Four of these spin a drill pipe by friction; at 30 machines that makes 120 a year. Each sits on a 40 mm shaft with a 12 x 8 x 100 key, sunk 5 mm into the shaft, and runs between two bogie plates 145 mm apart. Spacers of 46 mm outside diameter clamp it from both ends, on faces 116 mm apart, midway between the plates. The shafts of a pair are 150 mm apart. The pipe presses with up to 47 kN, and the shaft brings up to 680 N m. Pipes come wet, greasy and muddy, from 89 to 244 mm across, and must not be marked.

Mud and grease have to go somewhere, or the roller skates. So the surface is fluted: 36 slanting grooves nearly 7 mm deep. They lie at about 19°, so that one land takes over from the next without a knock, and a gear hob cuts them on a turned blank.

The diameter is 120 mm, which leaves 30 mm between neighbours. The length is 141, with 2 mm of air at each plate. Both ends are recessed 12.5 mm, so the spacers reach in to their faces and the pipe still gets the full width.

I turn it from hollow bar of 42CrMo4 and leave it as tempered, about 30 HRC. A hardened surface would wear longer but would mark the pipe.

The keyway is broached 3.3 mm deep in the bore. At 680 N m the key carries 34 kN on 88 x 3 mm of straight flank, or 129 MPa. More than 29 mm of steel remains between keyway and flutes.

The part in CadQuery (millimetres):

```python
"""Roller."""

from math import acos, atan, cos, degrees, pi, radians, sin, tan
import cadquery as cq

SIDES = (-1, 1)  # the two flanks of a tooth
LEAD = 1
ROLLER_D = 120
ROLLER_H = 141
ROLLER_BORE = 40
FLUTES = 36
FLUTE_MODULE = 3
ROLLER_RECESS = 12.5
FLUTE_HELIX = -degrees(acos(FLUTES * FLUTE_MODULE / (ROLLER_D - 2 * FLUTE_MODULE)))  # left-handed
SPACER_D = 46
HUB_SEAT = 3.3
BACKLASH = 0.3


def polar(r, angle):
    return r * cos(radians(angle)), r * sin(radians(angle))


def gear_section(teeth, module, helix=0):
    """An involute gear with a tooth on +x, 20 degrees pressure angle."""
    pitch = module * teeth / 2 / cos(radians(helix))
    base, tip, root = pitch * cos(atan(tan(radians(20)) / cos(radians(helix)))), pitch + module, pitch - 1.25 * module
    involute = lambda r: degrees(tan(acos(base / r)) - acos(base / r))
    half = lambda r: 90 / teeth - degrees(BACKLASH / 2 / pitch) + involute(pitch) - involute(r)
    blend = 0.45 * module
    foot = root + blend
    root_fillet = [(root + blend * (1 - cos(a)), half(foot) + degrees(blend * (1 - sin(a)) / root)) for a in (0, pi / 4, pi / 2)]
    flank = [(r, half(r)) for r in ((foot + tip) / 2, tip)]
    section = cq.Workplane("XY")
    for k in range(teeth):
        for s in SIDES:
            side = [polar(r, 360 * k / teeth + s * angle) for r, angle in (root_fillet + flank)[::-s]]
            section = section.moveTo(*side[0]) if (k, s) == (0, -1) else section.lineTo(*side[0])
            section = section.threePointArc(side[1], side[2]).threePointArc(side[3], side[4])
    return section.close()


def bore_profile():
    """Both ends are recessed for the spacers."""
    b, recess = ROLLER_BORE / 2, SPACER_D / 2 + 2
    end = [(0, 0), (recess, 0), (recess, ROLLER_RECESS), (b + LEAD, ROLLER_RECESS), (b, ROLLER_RECESS + LEAD)]
    return end + [(r, ROLLER_H - z) for r, z in end[::-1]]


ROLLER_KEY = (12, 8, 100)  # DIN 6885 A

twist = degrees(ROLLER_H * tan(radians(FLUTE_HELIX)) / (ROLLER_D / 2 - FLUTE_MODULE))
bore = cq.Workplane("XZ").polyline(bore_profile()).close().revolve(360, (0, 0, 0), (0, 1, 0))
keyway = (
    cq.Workplane("XY")
    .box(ROLLER_BORE / 2, ROLLER_KEY[0], ROLLER_H - 2 * ROLLER_RECESS)
    .translate((ROLLER_BORE / 4 + HUB_SEAT, 0, ROLLER_H / 2))
)
roller = gear_section(FLUTES, FLUTE_MODULE, FLUTE_HELIX).twistExtrude(ROLLER_H, twist).cut(bore).cut(keyway)

result = roller
```
